This shaft joins the two rear cranks of a walking robot and carries its gear motor. Positions are from the shaft's middle, outward unless noted.

On each side:
- two bearings 15 × 32 × 9, at 238 to 247 and 253 to 262 mm, held against inward movement at 238;
- a 1 mm shim, then a keyed pulley, bore 15, from 263 to 288;
- a keyed crank, bore 15, throw 25, from 288 to 300, pinched by an M5 screw that crosses at 294, its axis 9 mm from the shaft's axis and opposite the key. The screw must also stop the crank coming off.

On the near side only, a hollow gear motor output, bore 15, is keyed at 170.

The motor gives 18 N m, and 30 at peak, which one crank may take alone. A rear leg puts 180 N on its crank, 50 mm outside the outer bearing. Both cranks must stay at one angle. Damp, gritty site; 200 a year.

Everything on this shaft has a 15 mm bore, so it stays one diameter from end to end, 600 mm long. The middle 526 mm is ground to 15.00 for the bearings and the motor. The outer 37 mm at each end is 14.96, so pulley and crank slide on by hand.

Stainless 303 resists the damp and turns and mills easily. With 30 N m on one end, the core left by the keyway, 12 mm across, sees about 88 MPa of shear (16T/πd³). Bending adds more: at a throw of 25 mm, 30 N m means 1200 N on the crank, not the 180 N of a step. Where the keyway starts, 41 mm inside the leg, that is 49 N m and 290 MPa (32M/πd³), or about 330 MPa with the shear (√(σ² + 3τ²)). At the crank screw's notch, 10.75 mm across but only 16.5 mm from the leg, it is about 270. Annealed 303 yields at about 240 and would bend, so the shaft must be made from cold-drawn 303 with a yield of at least 400 MPa.

Three 5 mm keyways, 3 deep, lie in one line, which sets both cranks to one angle. The end ones are 32 long and serve pulley and crank with a single key; the motor's is 40. Grooves 1.1 wide for circlips stop the bearings at 238.

Opposite the keys, 6 mm from each end, a notch 6 wide leaves a flat 6.25 from the axis. The M5 screw reaches in to 6.5, so the crank can't slide off even if its clamp loosens.

The part in FreeCAD (millimetres):

```python
"""Cross shaft, along z from its near end at 0; its middle, from which the brief measures, is at z = 300."""

import FreeCAD as App
import Part
from FreeCAD import Vector

X = Vector(1, 0, 0)
HUB_BORE = 15
HUB_KEY = 5
LEAD_IN = 0.5
HOUSING_Y, STEP_PULLEY_Y = 238, 263
CRANK_Y = 288
CRANK_T = 12
PINCH_AT = 9
NOTCH_W = 6
NOTCH_FLOOR = PINCH_AT - 2.75
WORM_Y = -170


def turned(points):
    """Revolves a profile of (radius, z) about z."""
    corners = [Vector(r, 0, z) for r, z in points]
    section = Part.Face(Part.makePolygon(corners + corners[:1]))
    return section.revolve(Vector(0, 0, 0), Vector(0, 0, 1), 360)


KEY_DEPTH = {3: (1.8, 1.4), 4: (2.5, 1.8), 5: (3, 2.3)}  # DIN 6885: in the shaft, in the hub


def key_seat(d, width, z, length):
    """A keyway in a shaft along z, toward +x."""
    x = d / 2 - KEY_DEPTH[width][0]
    r = width / 2
    low, high = z - length / 2 + r, z + length / 2 - r
    a, b = Vector(x, -r, low), Vector(x, -r, high)
    c, e = Vector(x, r, high), Vector(x, r, low)
    slot = Part.Wire([
        Part.LineSegment(a, b).toShape(),
        Part.Arc(b, Vector(x, 0, high + r), c).toShape(),
        Part.LineSegment(c, e).toShape(),
        Part.Arc(e, Vector(x, 0, low - r), a).toShape(),
    ])
    return Part.Face(slot).extrude(X * width)


SHAFT_END = CRANK_Y + CRANK_T
LENGTH = 2 * SHAFT_END
END_R, MIDDLE_R, GROOVE_R = 14.96 / 2, 15 / 2, 14.3 / 2
GROOVE_W = 1.1
CROSS_SHAFT = [
    (0, 0),
    (END_R - LEAD_IN, 0),
    (END_R, LEAD_IN),
    (END_R, SHAFT_END - STEP_PULLEY_Y),
    (MIDDLE_R, SHAFT_END - STEP_PULLEY_Y),
    (MIDDLE_R, SHAFT_END - HOUSING_Y),
    (GROOVE_R, SHAFT_END - HOUSING_Y),
    (GROOVE_R, SHAFT_END - HOUSING_Y + GROOVE_W),
    (MIDDLE_R, SHAFT_END - HOUSING_Y + GROOVE_W),
    (MIDDLE_R, SHAFT_END + HOUSING_Y - GROOVE_W),
    (GROOVE_R, SHAFT_END + HOUSING_Y - GROOVE_W),
    (GROOVE_R, SHAFT_END + HOUSING_Y),
    (MIDDLE_R, SHAFT_END + HOUSING_Y),
    (MIDDLE_R, SHAFT_END + STEP_PULLEY_Y),
    (END_R, SHAFT_END + STEP_PULLEY_Y),
    (END_R, LENGTH - LEAD_IN),
    (END_R - LEAD_IN, LENGTH),
    (0, LENGTH),
]
CRANK_KEY_Y, CRANK_KEY_L, WORM_KEY_L = 282.5, 32, 40
CROSS_KEYS = ((-CRANK_KEY_Y, CRANK_KEY_L), (WORM_Y, WORM_KEY_L), (CRANK_KEY_Y, CRANK_KEY_L))
CROSS_NOTCHES = (CRANK_T / 2, LENGTH - CRANK_T / 2)


def notch(z):
    return Part.makeBox(HUB_BORE / 2 - NOTCH_FLOOR, HUB_BORE, NOTCH_W,
                        Vector(-HUB_BORE / 2, -HUB_BORE / 2, z - NOTCH_W / 2))


shaft = turned(CROSS_SHAFT)
for y, length in CROSS_KEYS:
    shaft = shaft.cut(key_seat(HUB_BORE, HUB_KEY, SHAFT_END + y, length))
for z in CROSS_NOTCHES:
    shaft = shaft.cut(notch(z))

result = shaft
Part.show(result)
```
